- Part: the ring that holds the magnets of an outer-rotor motor and closes their magnetic circuit. Heights run from the end that meets the rotor's spider.
- Spider: an 84.15 mm spigot, 3 mm long, enters the ring and is bonded; its rim behind is 87 mm across.
- Magnets: 42, each 5 mm wide, 1.5 thick and 8 long, from 3 to 11 mm, bonded inside on the same diameter as the spigot. North and south alternate; the field in the air gap is about 0.96 T.
- Motor leads cross beyond 13.4 mm.
- Outside limit: 100 mm across.
- Load: 3.1 N m at stall, 3,120 rpm.
- Surroundings: -20 to +65 °C, ordinary air, under a cover.
- 1,000 a year.

Half of each magnet's flux runs round through the wall to its neighbour, so the ring must be magnetic and thick enough. Mild steel S235 does that. With a 1.4 mm wall the flux density is 0.96 x 2.5 / 1.4 = 1.7 T; a thinner wall would come closer to saturation and let more field leak out.

The bore is 84.2 mm, 0.05 mm over the spigot for the adhesive, and the outside is 87 mm, flush with the spider's rim. The 12 mm length covers the 3 mm spigot and the 8 mm magnets, with 1 mm beyond them, and stays at least 1.4 mm clear of the leads.

So thin a ring springs out of round if it is clamped again. It is therefore bored and turned in one chucking on the end of a tube, then parted off. A 0.3 mm chamfer leads the spigot in. Blackening gives light rust protection.

The model, in CadQuery:

```python
"""Rotor ring, from its open end: the end that meets the spider is at z = 12, and the brief's heights run down from there."""

import cadquery as cq

OVERALL_D = 87
EDGE, LEAD = 0.2, 0.3  # broken edges, lead-in chamfers
BAND_ID, BAND_L = 84.2, 12

band = (
    cq.Workplane("XY")
    .circle(OVERALL_D / 2)
    .circle(BAND_ID / 2)
    .extrude(BAND_L)
    .faces("<Z")
    .edges()
    .chamfer(EDGE)
    .faces(">Z")
    .edges(cq.selectors.RadiusNthSelector(0))
    .chamfer(LEAD)
)

result = band
```
